The back of an android's knee shows a gap between two armour shells, and this black cover fills it. One piece must serve both legs, so we need 100 a year.

Everything counts from the knee's centre on the axis of a fixed 35 mm steel post. A front cover, which you needn't design, meets yours on the plane across the leg through that axis. It has pilot holes for two 2.9 x 13 mm tapping screws, which come from the rear, 24 mm to each side of the axis at the centre's height. The calf's shell ends about 45 mm below the centre and the thigh's begins about 5 mm below it. Both pass outside your cover and leave it 39 mm to each side and 42 mm to the rear.

In one leg an 8 mm cable loom climbs 25.5 mm behind the axis and must pass freely. The knee doesn't bend. The cover only has to stay put when touched, indoors.

To close the gap, the cover runs from 56 mm below the centre to 52 mm above it, behind the edges of both shells. Looking steeply down from behind, one can still see past its lower edge into the calf, through a slit of some 8 mm. So the gap isn't filled yet: below the calf's edge, the cover's foot must flare to 41 mm behind the axis and 38 mm to each side, 1 mm short of the room given. At its fullest it reaches 36 mm to the side and 39 mm back, within the room given.

It is sintered in PA12 with a 2.5 mm wall, sanded and painted black. One slim saddle, 12 mm long with 3 mm of wall round the tube, grips the post; a light cover that carries nothing needs no more. The saddle ends 20.5 mm behind the axis, so the loom passes it with 1 mm to spare, inside the outer wall.

Bosses 24 mm to each side hold the screws. They have 3.4 mm holes, 4.6 mm of plastic under the heads and 6 mm counterbores open to the rear. Half of a 1.4 mm seam is taken off the joint face, so that the clamp closes on the tube first.

CAD program (CadQuery, mm):

```python
"""Knee back. The origin is at the height of the knee's centre, 13 mm in front of the post's axis; y runs to the rear and z up the post."""

import math
import cadquery as cq

WALL, SEAM = 2.5, 1.4
BOSS, SEAT, HEAD_ROOM = 9, 6, 6  # boss diameter, from the front cover's joint face to a screw's head (seam included), counterbore
CLEAR = {2: 2.4, 3: 3.4, 4: 4.5, 8: 9}
POST_Y = 13
POST_D = 35
KNEE = [(-62, 0, 27, -42, 46, 2, 2.2, 10), (-35, 0, 33, -53, 50, 2.1, 2.2, 8), (-5, 0, 36, -56, 52, 2.4, 2.2, 6), (25, 0, 34, -50, 51, 2.2, 2.2, 6), (58, 0, 30, -41, 48, 2, 2.2, 8)]
LEG_CLAMP_SPREAD = 24


def evened(rows, count):
    """Rows at even steps, on curves that pass through the given ones and never overshoot them."""
    steps = [math.hypot(b[0] - a[0], max(abs(v - u) for u, v in zip(a[1:5], b[1:5]))) for a, b in zip(rows, rows[1:])]
    rates = [[(v - u) / h for u, v in zip(a, b)] for a, b, h in zip(rows, rows[1:], steps)]
    slopes = [rates[0], *([2 * p * q / (p + q) if p * q > 0 else 0 for p, q in zip(a, b)] for a, b in zip(rates, rates[1:])), rates[-1]]
    out = []
    for i in range(count):
        s, k = i * sum(steps) / (count - 1), 0
        while k < len(steps) - 1 and s > steps[k]:
            s, k = s - steps[k], k + 1
        t, h = s / steps[k], steps[k]
        out.append([(1 + 2 * t) * (1 - t) ** 2 * a + t * (1 - t) ** 2 * h * p + t * t * (3 - 2 * t) * b + t * t * (t - 1) * h * q for a, b, p, q in zip(rows[k], rows[k + 1], slopes[k], slopes[k + 1])])
    return out


def rings_of(rows, count, points):
    """Rings of points through rows (z, middle x, half width, front y, back y, fullness in front, fullness behind, y of the widest line).
    Fullness 2 is an ellipse, 3 is full."""
    rings = []
    for z, x, half, front, back, n_front, n_back, mid in evened(rows, count):
        ring = []
        for k in range(points):
            turn = math.tau * k / points - math.pi
            across, ahead = math.sin(turn), math.cos(turn)
            depth, n = (front - mid, n_front) if ahead > 0 else (mid - back, n_back)
            reach = (abs(across) ** n + abs(ahead) ** n) ** (-1 / n)
            ring.append(cq.Vector(x + half * across * reach, mid + depth * ahead * reach, z))
        rings.append(ring)
    return rings


def sculpted(rings, wall=0.0):
    """The smooth solid through rings, or the room inside it behind a wall."""
    wires, last = [], len(rings) - 1
    for i, ring in enumerate(rings):
        below, above = rings[max(i - 1, 0)], rings[min(i + 1, last)]
        points = [p - (ring[(k + 1) % len(ring)] - ring[k - 1]).cross(above[k] - below[k]).normalized() * wall for k, p in enumerate(ring)]
        if i in (0, last):
            points = [cq.Vector(p.x, p.y, ring[0].z + (-wall if i else wall)) for p in points]
        edge = cq.Edge.makeSpline(points, periodic=True, parameters=list(range(len(points) + 1)))
        wires.append(cq.Wire.assembleEdges([edge]))
    return cq.Workplane(obj=cq.Solid.makeLoft(wires))


rings = rings_of(KNEE, 12, 32)
post = cq.Workplane("XY", origin=(0, POST_Y, 0))
joint = cq.Workplane("XZ", origin=(0, POST_Y - SEAM / 2, 0))
screws = [(-LEG_CLAMP_SPREAD, 0), (LEG_CLAMP_SPREAD, 0)]

# A ring round the tube, and a boss on each side that runs out to both walls of the shell.
saddle = (
    post.circle(POST_D / 2 + 3).extrude(6, both=True)
    .union(post.box(2 * LEG_CLAMP_SPREAD, 14, 6, combine=False))
    .union(joint.pushPoints(screws).circle(BOSS / 2).extrude(150, both=True))
)

back = (
    cq.Workplane("XY")
    .box(120, 80 - POST_Y - SEAM / 2, 108, centered=(True, False, False))
    .translate((0, POST_Y + SEAM / 2, -56))
)

result = (
    sculpted(rings)
    .cut(sculpted(rings, WALL).cut(saddle))
    .intersect(back)
    .cut(post.circle(POST_D / 2).extrude(12, both=True))
    .cut(joint.pushPoints(screws).circle(CLEAR[3] / 2).extrude(-SEAT))
    .cut(joint.workplane(offset=-SEAT).pushPoints(screws).circle(HEAD_ROOM / 2).extrude(-150))
)
```
